We need the axle that joins a gearmotor to a wheel on a 108 kg skid-steered rover working in abrasive dust. All positions run outward from the face of the plate that holds the bearing housing.

The gearbox shaft is 14 mm with a 5 mm key, and ends at 31. Two bearings, 25 mm bore and 7 mm wide, start at 6 and 35, with a spacer between them. A lip seal for a 28 mm shaft sits from 46 to 52, and the housing ends at 53. The wheel's web bolts on at 72, with four M8 screws on a 54 mm circle and a 72 mm centring recess 2 mm deep. The housing's four M5 cap screws, on a 52 mm circle, must be reachable with the axle in place.

Peak torque is 45 N m. When it turns on two diagonal wheels that share the weight evenly, the tyre line at 69 takes 530 N upward and 370 N sideways at 156 mm radius. Four a year.

The gearbox shaft should carry torque only, so this axle runs in its own bearings and takes the shaft in a keyed socket. It is turned from 303 stainless, which machines well and doesn't rust under the seal. Bare, it would be too soft there: 303 has less than 25 HRC, and in abrasive dust a lip seal wants about 55, or grit will soon groove the shaft. So the axle is turned to 27.8 mm from 44 to 54, hard-chromed there and plunge-ground to 28 mm, which leaves the chrome 0.1 mm thick. The chrome starts 2 mm clear of the step at 42, because it lowers a shaft's fatigue strength. Journal, flange and socket are cut in one chucking, so they run true to each other.

The 25 mm journal steps up to 28 mm at 42. That shoulder locates the outer bearing, and the 28 mm length carries the seal. A circlip groove at the inner end holds the stack. Beyond the 14 mm socket the bore opens to 20 mm, wider than the keyway, so the broach can run out.

The thinnest ring is therefore 25 over 20 mm, under the outer bearing. Bending there is 530 × 0.0305 + 370 × 0.156 = 74 N m, or 82 MPa, well below the steel's yield. As the axle turns, this stress reverses, so fatigue decides. The sharp step at 42 about doubles it, to 164 MPa, and turned 303 bears some 200 MPa without end. It holds, but with little to spare.

The 72 mm flange is 10 mm thick and tapped M8. Four 10 mm holes between the threads let the housing's screws and a driver through.

CAD program (CadQuery, mm):

```python
"""Axle. Hollow, keyed to the gearbox; a driver reaches the housing's screws through its flange."""

import cadquery as cq

PLATE_T = 8
FACE_PCD = 52
OUTPUT_D = 14
OUTPUT_L = 39
OUTPUT_KEY = 5
KEYWAY_TO = 9.3
SOCKET_D = OUTPUT_D + 0.02
BEARING_BORE = 25
BEARING_W = 7
BEARINGS_Z = (6, 35)
SEAL_D = 28  # from 44 to 54 over hard chrome 0.1 thick, plunge-ground
BEARING_END = BEARINGS_Z[1] + BEARING_W
AXLE_START, FLANGE_Z, FLANGE_D, FLANGE_T, WHEEL_PCD, ACCESS_D = 2, 62, 72, 10, 54, 10
AXLE_SOCKET = OUTPUT_L - PLATE_T - AXLE_START
AXLE = dict(outside=[(BEARING_BORE + 0.01, BEARING_END - AXLE_START), (SEAL_D, FLANGE_Z - BEARING_END), (FLANGE_D - 0.05, FLANGE_T)],
            inside=[(SOCKET_D, AXLE_SOCKET), (20, FLANGE_Z + FLANGE_T - AXLE_START - AXLE_SOCKET)], start=AXLE_START)
AXLE_GROOVE = (23.9, BEARINGS_Z[0] - 1.3, 1.3)  # DIN 471


def contour(steps, start=0, edge=0.5, way=1):
    """Points (r, z) along steps of (diameter, length), each free corner chamfered; way is -1 in a bore."""
    points, z = [], start
    for k, (d, length) in enumerate(steps):
        low, high = (d > 0 and (not 0 <= j < len(steps) or way * (d - steps[j][0]) > 0) for j in (k - 1, k + 1))
        points += [(d / 2 - way * edge, z), (d / 2, z + edge)] if low else [(d / 2, z)]
        z += length
        points += [(d / 2, z - edge), (d / 2 - way * edge, z)] if high else [(d / 2, z)]
    return points


def turned_section(outside, inside, start=0, edge=0.5):
    points = contour(outside, start, edge) + contour(inside, start, edge, -1)[::-1]
    return cq.Workplane("XZ").polyline(points).close()


def groove_ring(groove, to):
    d, z, width = groove
    return cq.Workplane("XY", origin=(0, 0, z)).circle(to / 2).circle(d / 2).extrude(width)


def keyway(length):
    return cq.Workplane("XY").box(KEYWAY_TO, OUTPUT_KEY, length, centered=(False, True, False))


axle = (
    turned_section(**AXLE)
    .revolve(360, (0, 0, 0), (0, 1, 0))
    .cut(groove_ring(AXLE_GROOVE, SEAL_D))
    .cut(keyway(AXLE_START + AXLE_SOCKET + 1))
    .faces(">Z").workplane()
    .polarArray(WHEEL_PCD / 2, 0, 360, 4)
    .hole(8)
    .faces(">Z").workplane()
    .polarArray(FACE_PCD / 2, 45, 360, 4)
    .hole(ACCESS_D)
)

result = axle
```
